This housing hangs on the nose of a palletizing robot's forearm, carries the vertical tool drive with 120 kg under it, and is kept level by a link. From the pivot axis and the arm's middle plane: the nose is 80 mm wide and turns on a shaft that is 50 mm across in this housing; the tool axis is 220 mm ahead; the link's pin, with a foot 58 mm across and 18 mm long, is 422 mm ahead and 295 mm up, and its boss must end 59 mm to the near side. The motor (130 mm square, 110 mm spigot, four M8 on 145 mm) faces down onto a reducer (136 mm body, sixteen M6 on 156 mm) with 92 mm between their mounting faces; the link pulls with 1.9 kN at rest, the drive turns with up to 1,030 N m, and 300 a year work in fertilizer dust. The gear on the motor's shaft has a 35 mm hub, which runs in a seal above the gear room. The pivot shaft's flange and its end cap each take six M6 on 104 mm, and a cable shield takes two M8 on the far side, 135 and 195 mm ahead and 8 mm up.

The housing rides at the arm's far end, so it is aluminium A356, heat-treated to T6. Fork, motor tub and link lever face different ways, and no single parting line would release them. I cast it in sand round a foam pattern, which needs no draft and no loose cores and suits 300 a year.

The fork's cheeks stand 84 mm apart, 2 mm clear of the nose on each side. Their 124 mm bosses reach out to 95 mm from the middle and are bored right through for the shaft.

The motor stands in an open tub with side walls of 18 and 21 mm and an 8 mm floor, drained by four 8 mm holes. Below it a round neck closes the gear room and takes the reducer's spigot.

The lever to the link is a 21 mm wall with a window. Ahead of the motor a second layer thickens it inward, where the link pulls beside the wall. Motor, reducer and shaft seats are machined after heat treatment.

The part in build123d (millimetres):

```python
"""Wrist."""

import math
from collections import namedtuple
from functools import cache
from build123d import *

def polar(r, angle, about=(0, 0)):
    return about[0] + r * math.cos(math.radians(angle)), about[1] + r * math.sin(math.radians(angle))


FRONT_LEVER, FRONT_LEVER_ANGLE = 515, 145  # the lever from the pivot to the link's pin: its length, and its angle up from +x
WRIST_OUT = 220  # wrist pivot to J4
DRAFT, STOCK, LEAD_IN = 1.5, 3, 0.8  # of the two small pads on the near wall, all else has none; machining stock; chamfer at a seat's mouth
CORD, GROOVE_WIDE, GROOVE_DEEP = 3, 3.97, 2.3  # of every O-ring: squeezed 23%, its groove filled to 77%
PITCH = {3: 0.5, 4: 0.7, 5: 0.8, 6: 1, 8: 1.25, 10: 1.5, 12: 1.75, 16: 2, 20: 2.5}
TAP_DRILL = {3: 2.5, 4: 3.3, 5: 4.2, 6: 5, 8: 6.8, 10: 8.5, 12: 10.2, 16: 14, 20: 17.5}
CLEAR = {3: 3.4, 4: 4.5, 5: 5.5, 6: 6.6, 8: 9, 10: 11, 12: 13.5, 16: 17.5, 20: 22}
Motor = namedtuple("Motor", "side flange length spigot pilot circle screw shaft reach key draw cap")
MOTOR_1K5 = Motor(130, 12, 180, 110, 5, 145, 8, 22, 55, 6, 6, 35)
Reducer = namedtuple("Reducer", "outer body carrier length front back circle screw count bore dowel output ways ring")
J4_WAY = (29, 280)
J4_CLOCK = -15
WRIST_REDUCER = Reducer(170, 136, 112, 62, 10, 26, 156, 6, 16, 38, 6, 98, [polar(J4_WAY[0], J4_CLOCK - J4_WAY[1])], 76)
DOWEL_IN = {6: 10, 10: 15, 12: 14}
SEAL_35 = (35, 52, 7)
SEAL_50 = (50, 72, 8)
BOSS_R, BOSS_LONG = 54, 56  # of every boss that a link pin stands in
EYE_LONG = 65
EYE_GAP = 2
PIN_FOOT, PIN_FOOT_LONG, PIN_CIRCLE = 58, 18, 42
UPPER_LINK_W = 24.5
FRONT_BOSS_W = UPPER_LINK_W + EYE_LONG / 2 + EYE_GAP
WRIST_HALF, WRIST_GAP, WRIST_BOSS_R, WRIST_FRONT, WRIST_FLOOR = 95, 42, 62, -335, -70
NECK_R, J4_CASE_Z, TUB_FLOOR, J4_MOTOR_Z = 88, -122, -62, -30
J4_PORT_Z, J4_PORTS = -80, {"J4 fill": 100, "J4 vent": 160}  # over the reducer; the old grease leaves under it, by the plug in the tool flange
WRIST_WALL = [(10, -60), (10, 50), (-40, 58), ("via", -170, 138), (-290, 268), (-420, 335), (-440, 250), (-350, 215, 80), (-300, 140), (-300, -60)]
WRIST_WINDOW = [(-208, -3, 6), (-76, -3, 6), (-76, 26, 6), (-212, 96, 6)]
LEVER_BACK, LEVER_BACK_W = [(-306, 150), (-306, 268, 6), (-420, 330), (-436, 252), (-350, 218, 80)], 62  # it stiffens the lever ahead of the motor
SHIELD_SCREWS = [(-195, 8), (-135, 8)]
WRIST_CAP_CIRCLE = 104
X, Y, Z = Vector(1, 0, 0), Vector(0, 1, 0), Vector(0, 0, 1)
SUBTRACT = Mode.SUBTRACT
FRONT = polar(FRONT_LEVER, FRONT_LEVER_ANGLE)


def outline(nodes):
    """A face through corners (x, y), rounded corners (x, y, radius) and arcs ("via", x, y)."""
    points = [node[1:] if node[0] == "via" else node[:2] for node in nodes]
    if sum(a[0] * b[1] - a[1] * b[0] for a, b in zip(points, points[1:] + points[:1])) < 0:
        nodes = nodes[::-1]
    edges, count = [], len(nodes)
    for k, node in enumerate(nodes):
        after = nodes[(k + 1) % count]
        if node[0] == "via":
            edges.append(Edge.make_three_point_arc(nodes[k - 1][:2], node[1:], after[:2]))
        elif after[0] != "via":
            edges.append(Edge.make_line(node[:2], after[:2]))
    face = Face(Wire(edges))
    for x, y, radius in (node for node in nodes if len(node) == 3 and node[0] != "via"):
        face = face.fillet_2d(radius, [face.vertices().sort_by_distance((x, y, 0))[0]])
    return face


def oblong(x0, y0, x1, y1, radius=0):
    return outline([(x, y, radius) if radius else (x, y) for x, y in ((x0, y0), (x1, y0), (x1, y1), (x0, y1))])


def slot_face(a, b, wide, via=None):
    """A slot with round ends from a to b, straight or bent through via."""
    path = Edge.make_three_point_arc(a, via, b) if via else Edge.make_line(a, b)
    face = Face(Wire([path]).offset_2d(wide / 2))
    return face if face.normal_at().Z > 0 else -face


def slab(face, z0, z1, edge=0, draft=DRAFT, on=Plane.XY):
    """The face drawn from z0 to z1 of a plane; it narrows by the draft, and its far edge is rounded."""
    high = Z * abs(z1 - z0)
    solid = Solid.extrude_taper(face, high, draft) if draft else Solid.extrude(face, high)
    if edge:
        solid = solid.fillet(edge, solid.faces().filter_by(Axis.Z).sort_by(Axis.Z)[-1].edges())
    return (solid if z1 > z0 else solid.mirror(Plane.XY)).moved(on.location * Pos(0, 0, z0))


def wall(face, z0, z1, edge, on=Plane.XZ):
    """A wall without draft, with both its edges rounded."""
    solid = Solid.extrude(face.moved(Pos(0, 0, z0)), Z * (z1 - z0))
    return solid.fillet(edge, [e for f in solid.faces().filter_by(Axis.Z) for e in f.edges()]).moved(on.location)


def facing(at, way):
    """The place at a point whose z runs along a direction."""
    return Plane(origin=at, z_dir=way, x_dir=X if abs(Vector(way).normalized().X) < 0.9 else Y).location


def spun(profile, at=(0, 0, 0), way=Z):
    """A profile of (radius, height) nodes, revolved."""
    return Solid.revolve(outline(profile).moved(Rot(90, 0, 0)), 360, Axis.Z).moved(facing(at, way))


def rod(d, at, way, long):
    return Solid.make_cylinder(d / 2, long, Plane(facing(at, way)))


def block(x0, y0, z0, x1, y1, z1):
    return Solid.make_box(abs(x1 - x0), abs(y1 - y0), abs(z1 - z0), Plane((min(x0, x1), min(y0, y1), min(z0, z1))))


def circle(d, angles, at=(0, 0, 0), way=Z):
    """Points on a pitch circle: at the angles given, or so many evenly spaced."""
    angles = [360 * k / angles for k in range(angles)] if isinstance(angles, int) else angles
    return [(facing(at, way) * Pos(*polar(d / 2, a))).position for a in angles]


def quarters(x, y, z=0, at=(0, 0)):
    return [Vector(at[0] + i * x, at[1] + j * y, z) for i, j in ((1, 1), (-1, 1), (-1, -1), (1, -1))]


Holes = namedtuple("Holes", "points into d deep kind sink fine cone", defaults=("plain", None, None, None))
Seat = namedtuple("Seat", "at up d deep cored fit", defaults=(0, False))
Flat = namedtuple("Flat", "at up long wide deep")
Groove = namedtuple("Groove", "at up bore")


def tapped(points, into, size, deep, through=False):
    return Holes([Vector(p) for p in points], into, size, deep, "tapped through" if through else "tapped")


def drilled(points, into, d, deep, sink=None):
    return Holes([Vector(p) for p in points], into, d, deep, "plain", sink)


def dowel_holes(points, into, d):
    return Holes([Vector(p) for p in points], into, d, DOWEL_IN[d] + 1, "reamed blind")


def grease_ports(points, into, deep):
    """Fill and vent of the gear room, for DIN 906 M10 x 1."""
    return tapped(points, into, 10, deep, True)._replace(fine=1)


def ring(bore, outer, z0, z1):
    return spun([(bore / 2, z0), (outer / 2, z0), (outer / 2, z1), (bore / 2, z1)])


def tap_drill(holes):
    return holes.d - holes.fine if holes.fine else TAP_DRILL[holes.d]


def pilot_depth(holes):
    return holes.deep + 3 * (holes.fine or PITCH[holes.d]) * (holes.kind == "tapped") if "tapped" in holes.kind else holes.deep


def cut(features):
    """Takes a table of seats, flats, grooves and holes out of the piece that is being built. Threads are plain."""
    tools = []
    for f in features.values():
        if isinstance(f, Seat):
            r, lead = f.d / 2, LEAD_IN * f.fit
            mouth = [(r, f.deep - lead), (r + lead, f.deep)] if lead else [(r, f.deep)]
            tools.append(spun([(0, 0), (r, 0), *mouth, (0, f.deep)], f.at, f.up))
        elif isinstance(f, Flat):
            tools.append(block(-f.long / 2, -f.wide / 2, 0, f.long / 2, f.wide / 2, f.deep).moved(facing(f.at, f.up)))
        elif isinstance(f, Groove):
            tools.append(ring(f.bore + CORD - GROOVE_WIDE, f.bore + CORD + GROOVE_WIDE, -GROOVE_DEEP, 0).moved(facing(f.at, f.up)))
        else:
            steps = [(f.sink[0] / 2, -2), (f.sink[0] / 2, f.sink[1]), (f.d / 2, f.sink[1])] if f.sink else [(f.cone / 2, 0), (f.d / 2, (f.cone - f.d) / 2)] if f.cone else [(f.d / 2, 0)]
            steps += [(f.d / 2, f.deep)] + [(tap_drill(f) / 2, z) for z in (f.deep, pilot_depth(f))] if f.kind == "tapped" else [(f.d / 2, f.deep)]
            tools += [spun([(0, steps[0][1]), *steps, (0, steps[-1][1])], p, f.into) for p in f.points]
    add(tools, mode=SUBTRACT)


def case_ring(reducer, at, way):
    return circle(reducer.circle, [360 * (k + 0.5) / reducer.count for k in range(reducer.count)], at, way)


def case_dowel(reducer, at, into):
    return dowel_holes([Vector(at) + X * reducer.circle / 2], into, reducer.dowel)


def motor_ring(motor, at, way):
    return circle(motor.circle, range(45, 405, 90), at, way)


def motor_seat(name, motor, at, up, seal, through, thread=24, cored=0):
    """Spigot, shaft seal and screws of a servomotor's flange."""
    at, deep = Vector(at), motor.pilot + 1
    return {f"{name} spigot": Seat(at - up * deep, up, motor.spigot, deep, 0, True),
            **({f"{name} seal seat": Seat(at - up * (deep + seal[2] + 1), up, seal[1], seal[2] + 1, 0, True)} if seal else {}),
            f"{name} shaft way": Seat(at - up * through[1], up, through[0], through[1] - deep - (seal[2] + 1 if seal else 0), cored),
            f"{name} screws": tapped(motor_ring(motor, at, up), -up, motor.screw, thread)}


def pin_boss(name, at, out):
    """A link pin's seat. at: the middle of the boss's face toward the link; out: toward the link."""
    at = Vector(at)
    back = at - out * BOSS_LONG
    return {f"{name} face": Seat(at, out, 2 * BOSS_R + 6, STOCK + 0.5), f"{name} pin seat": Seat(at - out * PIN_FOOT_LONG, out, PIN_FOOT, PIN_FOOT_LONG, 0, True),
            f"{name} screws": drilled(circle(PIN_CIRCLE, range(30, 390, 60), back, Z if abs(out.Z) else -Y), out, CLEAR[6], BOSS_LONG - PIN_FOOT_LONG),
            f"{name} jack hole": drilled([back], out, TAP_DRILL[8], BOSS_LONG - PIN_FOOT_LONG)}


def side(x, z, w):
    """A point of an upright piece, from its place in the arm's plane."""
    return Vector(x, -w, z)


@cache
def wrist_casting():
    h = WRIST_HALF - 1
    tub = outline([(WRIST_FRONT, -h, 48), (-95, -h, 4), (-95, h, 4), (WRIST_FRONT, h, 48)])
    room = outline([(WRIST_FRONT + 16, -76, 20), (-118, -76, 10), (-118, 76, 10), (WRIST_FRONT + 16, 76, 20)])
    with BuildPart() as wrist:
        # the tub round J4's motor: its front rises toward the lever
        add(slab(tub, 200, WRIST_FLOOR, 12, 0))
        add(slab(room, 210, TUB_FLOOR, 4, 0), mode=SUBTRACT)
        add(slab(outline([(-100, 195), (-62, 180), ("via", 0, 82), (74, 24), (100, 24), (100, 220), (-100, 220)]), -400, 0, 0, 0, Plane.YZ), mode=SUBTRACT)
        add(block(-285, -100, -8, 0, 76, 220), mode=SUBTRACT)
        add(wall(outline(WRIST_WALL), 74, WRIST_HALF, 4))
        add(wall(outline(LEVER_BACK), LEVER_BACK_W, WRIST_HALF - 8, 4))
        add(slab(outline(WRIST_WINDOW), 50, 110, 0, 0, Plane.XZ), mode=SUBTRACT)
        for way in (1, -1):
            add(wall(outline([(-115, WRIST_FLOOR + 1), (0, -56), (0, 20), (-115, -9)]), *sorted((way * (WRIST_GAP + 3), way * (WRIST_HALF - 2))), 5))
            add(spun([(0, WRIST_GAP), (WRIST_BOSS_R, WRIST_GAP, 3), (WRIST_BOSS_R, WRIST_HALF + STOCK), (0, WRIST_HALF + STOCK)], way=Y * way))
        add(rod(44, -Y * 110, Y, 220), mode=SUBTRACT)
        add(spun([(0, FRONT_BOSS_W - STOCK), (BOSS_R, FRONT_BOSS_W - STOCK), (BOSS_R, FRONT_BOSS_W + BOSS_LONG, 3), (0, FRONT_BOSS_W + BOSS_LONG)], side(*FRONT, 0), -Y))
        add([slab(slot_face((x, -40), (x, -22), 22), WRIST_HALF - 3, WRIST_HALF + 4, 2, on=Plane.XZ) for x in (-207, -116)])
        add(slab(oblong(-WRIST_OUT - 66, -60, -WRIST_OUT + 66, 60, 12), TUB_FLOOR - 2, J4_MOTOR_Z + STOCK, 0, 0))
        add(spun([(0, J4_CASE_Z - STOCK), (NECK_R, J4_CASE_Z - STOCK), (NECK_R, WRIST_FLOOR - 3, 3), (NECK_R + 5, WRIST_FLOOR + 2), (0, WRIST_FLOOR + 2)], (-WRIST_OUT, 0, 0)))
        add(spun([(0, J4_CASE_Z - STOCK), (62, J4_CASE_Z - STOCK), (62, J4_PORT_Z + 6), (46, J4_PORT_Z + 6, 4), (46, J4_MOTOR_Z - 22, 4), (0, J4_MOTOR_Z - 22)], (-WRIST_OUT, 0, 0)), mode=SUBTRACT)  # J4's gear room
    return wrist.part


WRIST_CUTS = {
    "J4 face": Seat((-WRIST_OUT, 0, J4_CASE_Z), -Z, 2 * NECK_R + 4, STOCK + 0.5, 124),
    "J4 spigot": Seat((-WRIST_OUT, 0, -83), -Z, WRIST_REDUCER.body, -83 - J4_CASE_Z, 124, True),
    "J4 screws": tapped(case_ring(WRIST_REDUCER, (-WRIST_OUT, 0, J4_CASE_Z), Z), Z, 6, 17),
    "J4 motor face": Flat((-WRIST_OUT, 0, J4_MOTOR_Z), Z, 136, 122, STOCK + 0.5),
    **motor_seat("J4 motor", MOTOR_1K5, (-WRIST_OUT, 0, J4_MOTOR_Z), Z, SEAL_35, (41, 23), 20),
    "J4 dowel": case_dowel(WRIST_REDUCER, (-WRIST_OUT, 0, J4_CASE_Z), Z),
    "J4 zero": dowel_holes([(-WRIST_OUT, NECK_R, J4_CASE_Z + 10)], -Y, 6),  # a gauge with two pins sets the flange's hole under this one
    **{port: grease_ports([(*polar(NECK_R, a, (-WRIST_OUT, 0)), J4_PORT_Z)], -Vector(polar(1, a)), 27) for port, a in J4_PORTS.items()},
    **{f"{s} {n}": f for way, s in ((-Y, "near"), (Y, "far")) for n, f in (
        ("face", Seat(way * WRIST_HALF, way, 2 * WRIST_BOSS_R + 4, STOCK + 0.5, 44)),
        ("shaft seat", Seat(way * (WRIST_GAP - 1), way, SEAL_50[0], WRIST_HALF - WRIST_GAP + 1, 44, True)),
        ("cap screws", tapped(circle(WRIST_CAP_CIRCLE, range(30, 390, 60), way * WRIST_HALF, way), -way, 6, 17)))},
    **pin_boss("lever", side(*FRONT, FRONT_BOSS_W), Y),
    "pads": tapped([side(x, z, WRIST_HALF + 4) for x in (-207, -116) for z in (-40, -22)], Y, 6, 10),
    "drains": drilled(quarters(89, 52, TUB_FLOOR, (-WRIST_OUT, 0)), -Z, 8, TUB_FLOOR - WRIST_FLOOR),
    "plate screws": tapped([side(x, z, 1 - WRIST_HALF) for x, z in SHIELD_SCREWS], -Y, 8, 18, True),
}
blank = wrist_casting()
features = WRIST_CUTS

with BuildPart() as piece:
    add(blank)
    cut(features)

result = piece.part
```
